- Presses a tape reel sideways against the stop or brake behind it, and must allow reels of any width.
- Slides on a steel arbor 12.8 mm in diameter. On one of the two arbors it also turns with the reel while the arbor stands still.
- The reel has a 13 mm bore and a hub 102 mm across. Outside a radius of 51 mm its thin side walls have raised beads round their windows.
- A coil spring pushes from the front with 11 N: 26 mm outside, 1.8 mm wire. It has to stay centred.
- Taken off and put on by hand at each reel change, without lubricant.
- 400 a year.

The push should land on the reel's hub, because the side walls outside it are thin and would bend toward the tape. A disc of 100 mm covers nearly all of the hub and stays 1 mm inside the beads.

Acetal slides dry on steel and doesn't scratch the reel. At 400 a year I turn it from rod.

The bore is 13 mm, 0.2 mm over the arbor, with a 1 mm chamfer that finds the arbor's end by feel. The disc is 6 mm thick. A spigot 22 mm across and 8 mm long goes into the spring, whose inside is 22.4 mm: loose enough to pull off by hand, close enough to centre it. The spigot also lengthens the bore to 14 mm, so the disc tips less on the arbor.

CAD program (build123d, mm):

```python
"""Reel retainer. A disc that slides on the arbor: its spring presses the reel against the flange or felt behind."""

from build123d import *

REEL_BORE = 13
SPIGOT_D = 22
SPIGOT_L = 8
REEL_FLANGE_D = 100
FLANGE_T = 6


def outline(*points):
    """A sketch through corners (u, v), or (u, v, radius) where one is rounded."""
    with BuildSketch(mode=Mode.PRIVATE) as sketch:
        with BuildLine():
            Polyline(*[p[:2] for p in points], close=True)
        make_face()
        for u, v, r in (p for p in points if len(p) == 3 and p[2]):
            fillet(sketch.vertices().sort_by_distance((u, v, 0))[0], r)
    return sketch.sketch


def turned(*points, mode=Mode.ADD):
    """Revolves a half section (r, z) about z."""
    add(revolve(Plane.XZ * outline(*points), Axis.Z, mode=Mode.PRIVATE), mode=mode)


def stepped(start, *steps, bore=0, edge=0.5, lead=0):
    """A turned piece along z from start, in steps (diameter, z where it ends), with both ends chamfered; lead chamfers the bore."""
    section, z = [], start
    for d, end in steps:
        section += [(d / 2, z), (d / 2, end)]
        z = end
    if edge:
        first, last = section[0][0], section[-1][0]
        section = [(first - edge, start), (first, start + edge), *section[1:-1], (last, z - edge), (last - edge, z)]
    mouths = [(bore / 2, z - lead), (bore / 2, start + lead)] if lead else []
    turned((bore / 2 + lead, start), *section, (bore / 2 + lead, z), *mouths)


with BuildPart() as disc:
    stepped(0, (REEL_FLANGE_D, FLANGE_T), (SPIGOT_D, FLANGE_T + SPIGOT_L), bore=REEL_BORE, edge=1, lead=1)

result = disc.part
```
